To aim its chute, a leaf loader's operator slackens eight M8 bolts, turns the chute and tightens them again; this part holds the chute down on its flange, and a full circle of it is needed on each of 500 machines a year. About the swivel's axis, the chute has a foot of 273 mm diameter and 5 mm thickness under a 184 mm square duct that bends over above; the bolts stand on a 282 mm circle, and outside them a fixed ledge from 292 to 302 mm diameter is level with the foot's top. The chute weighs 12 kg, acting about 270 mm off the axis, and must not swing under 0.8 g braking.

A whole ring with this bore could be threaded over the chute's bend, as the duct stays 184 mm square all the way, but only before the wider deflector is fitted at its mouth. I split it into halves that go in from the sides, four bolts each, so they can be fitted or replaced with the deflector on. That makes 1,000 pieces a year, laser cut from 3 mm S235 and powder coated.

The bore is 264 mm. The square duct measures 260 mm over its corners, so it turns freely, and the ring still laps the foot's rim by 4.5 mm. The outside is 302 mm, to rest on the ledge. Each bolt pulls between ledge and foot, and about half its force reaches the foot.

Braking puts 12 × 0.8 × 9.81 × 0.27 = 25 N m on the swivel, or 190 N at the rim. At a friction of 0.15 that needs 1.3 kN of clamping, some 300 N a bolt, which M8 gives easily. Each half is trimmed 1 mm at the split, so the ends never butt.

CAD program (CadQuery, mm):

```python
"""Clamp ring."""

import cadquery as cq

SHELL_T = 3
M8_CLEAR = 9
FLANGE_D = 302
FLANGE_PCD = 282
FLANGE_BOLTS = 8
CLAMP_BORE = 264

half = (
    cq.Workplane("XY")
    .circle(FLANGE_D / 2)
    .circle(CLAMP_BORE / 2)
    .extrude(SHELL_T)
    .cut(
        cq.Workplane("XY")
        .polarArray(FLANGE_PCD / 2, 180 / FLANGE_BOLTS, 360, FLANGE_BOLTS)
        .circle(M8_CLEAR / 2)
        .extrude(SHELL_T)
    )
    .intersect(
        cq.Workplane("YZ", origin=(1, 0, 0))
        .rect(2 * FLANGE_D, 4 * SHELL_T)
        .extrude(FLANGE_D)
    )
)

result = half
```
